The carriage of a recliner drive: it turns a screw's rotation into 3,000 N of push or pull on the chair. Datum: carriage centre, on the screw's axis.
- Screw: Tr16 x 4, single start, greased.
- Rail: 30 mm wide, heights −22.5 to 14.5, up to 0.3 mm larger; a 16.8 mm slot in its top. Inside, its walls and screw channels stay at least 11.8 mm from the screw's axis; ledges at heights −12.2 to −10.4 come to 11.2 mm either side of the middle. An 8 mm wide strip lies in the slot, heights 10.9 to 14.4.
- Chair's fork: arms 70 mm apart. Each has an 8 mm pin at centre and 5 mm pegs 23.25 mm either side, 15 mm long.
- Limit switches: inside the rail, height −15.4; plunger tips 7.6 mm to one side, travel 1.4 mm. At each stroke end the plunger is 14.1 mm from centre and must be pressed 1.3 mm.
- Ends: gearbox 47 mm behind when closed, cap 38.5 mm ahead when open. From the cap a 15 mm boss round the screw reaches 5 mm towards the carriage, and a 4.4 mm wide tongue under the strip 9 mm, from height 10.7 up.

100,000 a year.

Nut, guide and chair mount can be one piece if the material slides on both steel and aluminium, so it is acetal, injection moulded, with the thread cut afterwards.

The nut is 45 mm long. Its flanks see about 3.4 MPa at 3,000 N. Two fins, 3.7 mm thick, pass the slot on either side of the strip and join a 3.3 mm roof. Along 66 mm they carry the thrust at about 7 MPa in shear. Their roots are rounded by 1.2 mm, where the force turns into the roof.

The passage is tightest in the middle, 0.2 mm a side, and opens towards both ends for draft. The sides are ribbed grids, 68 mm over both, with a boss round each blind hole. An 8 mm pin, 14 mm deep, presses with 1,500 / 112 = 13 MPa.

A 20 degree ramp at each end of a cam presses the switches. Its crest rises 1.6 mm, so a late switch opens too. The cam hangs on a 1.3 mm leaf that yields once the plunger is fully in.

The model, in CadQuery:

```python
"""Slider."""

import math
import cadquery as cq

SLIDER_AT = 288
DRAFT = 0.6  # ribs, bosses and cores
BOX_FRONT = 110
RAIL_W, RAIL_TOP, RAIL_BOTTOM, RAIL_R = 30, 14.5, -22.5, 2
SLIDER_L, SLIDER_HALF, SLIDER_TOP, SLIDER_BOTTOM, SLIDER_R = 66, 34, 22.4, -26.2, 5.5
SLIDER_PLAY, SLIDER_CORE = 0.2, 18  # clearance on the rail and floor of the pockets
GUSSET_OUTER, GUSSET_INNER, GUSSET_FOOT = -19, -22.3, 20
FIELD_HALF, FIELD_DEEP, SLIDER_EDGE = 12.8, 0.7, 1.2
MID_HOLE, MID_RING, MID_BOSS = 8.2, 13.5, 16
SIDE_HOLE, SIDE_RING, SIDE_BOSS, SIDE_PITCH = 5.6, 9.8, 12, 46.5
GRID_INNER, GRID_OUTER = (1.9, 5.4), (7.8, 12)
GRID_COLUMNS, END_COLUMN = ((1.4, 11.6), (14.4, 20.8)), (23.6, 30.2)
EDGE_COLUMNS = ((-5.1, 5.1), (7.8, 17.9), (20.6, 30.2))
TOP_POCKETS, LOW_POCKETS = (16.4, 20.4), -16.2
ROOF_FLOOR, ROOF_END, ROOF_STEP, ROOF_WEB = 18, 28.6, 18, 1.3  # over the rail the top pockets narrow, so that the roof bears the fins
NUT_R, NUT_L, NUT_RELIEF = 10.5, 45, 17
FIN_Y, FIN_T, FIN_R = 6.2, 3.7, 1.2
CAM_BACK, CAM_FOOT, CAM_FLAT, CAM_END, CAM_ANGLE = 9.2, -16.5, 13, 18.5, 20  # switch cam
CAM_TOP, LEAF_L, LEAF_T, LEAF_R = -14, 28, 1.3, 0.6  # the cam hangs on a leaf, which gives way when a plunger is fully in
LEAD = 4
FLANK = 30
NUT_GAP = 1.6
NUT_MINOR = 12
NUT_MAJOR = 16.5
THREAD_FROM = BOX_FRONT - 2
PLUNGER_FREE = 9.1
SWITCH_Y = -1.5
CAM_RISE = 1.6
CAM_FACE = SWITCH_Y + PLUNGER_FREE - CAM_RISE


def slope(length, angle=DRAFT):
    return length * math.tan(math.radians(angle))


def patch(u0, u1, v0, v1, radius=0):
    """A rectangle between two pairs of limits."""
    sketch = cq.Sketch().push([((u0 + u1) / 2, (v0 + v1) / 2)]).rect(abs(u1 - u0), abs(v1 - v0)).reset()
    if radius:
        sketch = sketch.vertices().fillet(radius).reset()
    return sketch


def disc(d):
    return cq.Sketch().circle(d / 2)


def drafted(sketch, start, end, angle=DRAFT, plane="XY"):
    """The sketch laid at start and drawn to end, narrowing on its way."""
    base = cq.Workplane(plane).workplane(offset=start)
    solids = []
    for face in sketch.faces().vals():
        near = face.outerWire()
        far = near.offset2D(-slope(abs(end - start), angle), "intersection")[0].moved(cq.Location((0, 0, end - start)))
        solids.append(cq.Solid.makeLoft([near, far]).moved(base.plane.location))
    return base.newObject(solids)


def turned(profile):
    """A solid of revolution about z from (radius, z) corners."""
    return cq.Workplane("XZ").polyline(profile).close().revolve(360, (0, 0), (0, 1))


def thread_groove(floor_r, mouth_r, floor_w, angle, lead):
    """One right-hand turn of a trapezoidal groove, from z = 0 on +x."""
    mouth_w = floor_w + 2 * slope(abs(mouth_r - floor_r), angle / 2)
    path = cq.Wire.makeHelix(lead, lead, floor_r)
    return (
        cq.Workplane("XZ")
        .polyline([(floor_r, -floor_w / 2), (mouth_r, -mouth_w / 2), (mouth_r, mouth_w / 2), (floor_r, floor_w / 2)])
        .close()
        .sweep(path, isFrenet=True)
    )


def slider_passage():
    """The rail's way through the slider, tightest in the middle."""
    play = SLIDER_PLAY + slope(SLIDER_L / 2)
    mouth = patch(-RAIL_W / 2 - play, RAIL_W / 2 + play, RAIL_BOTTOM - play, RAIL_TOP + play, RAIL_R)
    return drafted(mouth, SLIDER_L / 2, 0, plane="YZ").add(drafted(mouth, -SLIDER_L / 2, 0, plane="YZ"))


def slider_pockets():
    """The grid of one side face, as (sketch, floor)."""
    cells = [(*column, *row) for column in GRID_COLUMNS for row in (GRID_INNER, GRID_OUTER)]
    cells.append((*END_COLUMN, GRID_INNER[0], GRID_OUTER[1]))
    grid = cq.Sketch()
    for x0, x1, z0, z1 in cells:
        grid = grid.rarray(x0 + x1, z0 + z1, 2, 2).rect(x1 - x0, z1 - z0).reset()
    grid = (
        grid.vertices().fillet(0.5).reset()
        .circle(MID_BOSS / 2, mode="s")
        .push([(-SIDE_PITCH / 2, 0), (SIDE_PITCH / 2, 0)]).circle(SIDE_BOSS / 2, mode="s").reset()
        .clean()
    )
    pockets = [(grid, SLIDER_CORE)]
    for x0, x1 in (*EDGE_COLUMNS, *((-a, -b) for a, b in EDGE_COLUMNS[1:])):
        pockets += [(patch(x0, x1, *TOP_POCKETS, 0.6), ROOF_STEP), (patch(x0, x1, SLIDER_BOTTOM - 3, LOW_POCKETS, 0.6), SLIDER_CORE + 0.2),
                    (patch(max(x0, -ROOF_END), min(x1, ROOF_END), ROOF_FLOOR, TOP_POCKETS[1], 0.6), ROOF_WEB)]
    return pockets


def nut_bore():
    """The nut's drafted minor diameter and lead-in, from the slider's rear face."""
    mouth = NUT_MINOR / 2 + slope(NUT_L)
    return turned([(0, 0), (mouth + 0.8, 0), (mouth, 0.8), (NUT_MINOR / 2, NUT_L), (0, NUT_L)]).rotate((0, 0, 0), (0, 0, 1), 40)


def seated(part):
    """A part of the nut, turned from z onto the slider's axis at its rear face."""
    return part.rotate((0, 0, 0), (0, 1, 0), 90).translate((-SLIDER_L / 2, 0, 0))


def slider_blank():
    """The slider as moulded, before its nut is threaded."""
    half = SLIDER_L / 2
    side = (
        cq.Workplane("YZ")
        .polyline([(0, SLIDER_TOP), (-SLIDER_HALF, SLIDER_TOP - slope(SLIDER_HALF)), (-SLIDER_HALF, GUSSET_OUTER), (-GUSSET_FOOT, GUSSET_INNER),
                   (-SLIDER_CORE, SLIDER_BOTTOM + slope(SLIDER_CORE)), (0, SLIDER_BOTTOM)])
        .close()
        .extrude(half, both=True)
    )
    for corner, radius in (((-SLIDER_HALF, SLIDER_TOP), SLIDER_R), ((-SLIDER_HALF, GUSSET_OUTER), 3), ((-GUSSET_FOOT, GUSSET_INNER), 1.5), ((-SLIDER_CORE, SLIDER_BOTTOM), 2)):
        side = side.edges("|X").edges(cq.selectors.NearestToPointSelector((0, *corner))).fillet(radius)
    side = side.faces("<X or >X").edges("not >Y").fillet(SLIDER_EDGE)
    field = (  # the sunk field, with a raised ring round each hole
        cq.Workplane("XZ", origin=(0, -SLIDER_HALF, 0))
        .rect(SLIDER_L, 2 * FIELD_HALF)
        .pushPoints([(0, 0)]).circle(MID_RING / 2)
        .pushPoints([(-SIDE_PITCH / 2, 0), (SIDE_PITCH / 2, 0)]).circle(SIDE_RING / 2)
        .extrude(-FIELD_DEEP)
    )
    pockets = cq.Workplane()
    for sketch, floor in slider_pockets():
        pockets = pockets.add(drafted(sketch, SLIDER_HALF, floor, plane="XZ"))
    for x, d in ((0, MID_HOLE), (SIDE_PITCH / 2, SIDE_HOLE), (-SIDE_PITCH / 2, SIDE_HOLE)):
        hole = drafted(disc(d + slope(SLIDER_HALF - SLIDER_CORE)), SLIDER_HALF, SLIDER_CORE, plane="XZ")
        pockets = pockets.add(hole.translate((x, 0, 0)))
    side = side.cut(field).cut(pockets)
    side = side.mirror("XZ", union=True)

    # nut, fins and switch cam
    nut = drafted(disc(2 * NUT_R), 0, half, plane="YZ")
    for way in (1, -1):
        nut = nut.union(drafted(patch(way * (FIN_Y - FIN_T / 2), way * (FIN_Y + FIN_T / 2), 6, RAIL_TOP + 1.2), 0, half, plane="YZ"))
    nut = nut.union(drafted(patch(CAM_BACK - LEAF_T, CAM_BACK, CAM_FOOT, -4), 0, LEAF_L / 2, plane="YZ"))
    leaf_root = (LEAF_L / 4, CAM_BACK - LEAF_T, -math.sqrt(NUT_R ** 2 - (CAM_BACK - LEAF_T) ** 2))
    nut = nut.edges(cq.selectors.NearestToPointSelector(leaf_root)).fillet(LEAF_R)
    cam = [(0, CAM_FACE - slope(CAM_FLAT)), (CAM_FLAT, CAM_FACE), (CAM_END, CAM_FACE + slope(CAM_END - CAM_FLAT, CAM_ANGLE))]
    sections = [patch(face, CAM_BACK - slope(x), CAM_FOOT + slope(x), CAM_TOP - slope(x)).moved(cq.Location((0, 0, x))) for x, face in cam]
    nut = nut.union(cq.Workplane("YZ").placeSketch(*sections).loft(ruled=True))
    nut = nut.mirror("YZ", union=True)

    slider = side.cut(slider_passage()).union(nut)
    roof = RAIL_TOP + SLIDER_PLAY + slope(half / 2)
    slider = slider.edges().filter(lambda e: abs(e.Center().z - roof) < 0.05 and abs(abs(e.Center().y) - FIN_Y) < FIN_T).fillet(FIN_R)
    slider = slider.cut(seated(nut_bore()))
    return slider.cut(drafted(disc(NUT_RELIEF + 2 * slope(SLIDER_L - NUT_L)), half, NUT_L - half, plane="YZ"))


NUT_PHASE = (THREAD_FROM + LEAD / 2 - (SLIDER_AT - SLIDER_L / 2)) % LEAD  # first groove, from the slider's rear face

groove = thread_groove(NUT_MAJOR / 2, NUT_MINOR / 2 - 0.3, NUT_GAP, FLANK, LEAD)
grooves = cq.Workplane()
for k in range(-2, NUT_L // LEAD + 1):
    grooves = grooves.add(groove.translate((0, 0, NUT_PHASE + k * LEAD)))
core = cq.Workplane("XY").circle(NUT_RELIEF / 2 + 0.5).extrude(NUT_L).rotate((0, 0, 0), (0, 0, 1), 40)
thread = core.cut(nut_bore()).cut(grooves)

result = slider_blank().cut(seated(core)).union(seated(thread))
```
